An intermediate gear in a robot's wrist runs on a ball bearing, 10 x 26 x 8 mm, and needs a fixed axle. The wrist body is cast aluminium. Zero is the floor of its gear room. A ring 13 mm across, level with that floor and left standing in a groove 1.7 deep, supports the bearing's inner ring. In its middle is a reamed hole, 8 in diameter and 16 deep. Above, a cover has a recess 28 wide whose ceiling is at 9.8. The gear's two meshes push sideways in the same direction, 534 N together at peaks, at the bearing's middle. The outer ring turns and the inner one does not. The room is greased and sealed, and the axle is never taken out in service. Quantity 1,500 a year.

Only a turning ring needs a tight fit. The inner ring stands still, so its seat is ground to 9.992 mm and the bearing slides on by hand.

The stem is 8.02 across and presses into the 8 mm hole. It is 15 long, 1 short of the hole's bottom. Above the bearing a head 13 wide and 1.5 thick matches the ring below, so the inner race is caught between two faces and the balls run free. It isn't clamped: the seat is 8 long, and a bearing may be up to 0.12 under its width of 8. That play does no harm, as the gear's straight teeth don't push along the axle. The head ends at 9.5. The cover's ceiling is 0.3 above it, so the pin cannot work its way out even if the aluminium relaxes.

Bending at the stem's root is 534 × 4 / (π × 8³ / 32) = 42 MPa at peak, which leaves C45 plenty in hand without hardening. It is turned from bar in one piece, both seats are ground, and it is blackened.

CAD program (CadQuery, mm):

```python
"""Idler pin."""

import cadquery as cq

TIGHT = 0.02  # on a shaft or a large ring that is pressed in
FIRM = 0.008  # off the bearing's seat, so that the inner ring slides on
IDLER_BEARING = (10, 26, 8)
IDLER_STEM = 8
RING_LAND = 13

STEM_R, IDLER_PIN_R, PIN_HEAD = (IDLER_STEM + TIGHT) / 2, (IDLER_BEARING[0] - FIRM) / 2, IDLER_BEARING[2]  # g5: only the ring that turns is pressed

stem = cq.Workplane("XY").circle(STEM_R).extrude(-15).faces("<Z").edges().chamfer(0.5)
seat = cq.Workplane("XY").circle(IDLER_PIN_R).extrude(PIN_HEAD).faces("<Z").edges().chamfer(0.2)
head = cq.Workplane("XY").workplane(offset=PIN_HEAD).circle(RING_LAND / 2).extrude(1.5).faces(">Z").edges().chamfer(0.3)

pin = seat.union(stem).union(head)

result = pin
```
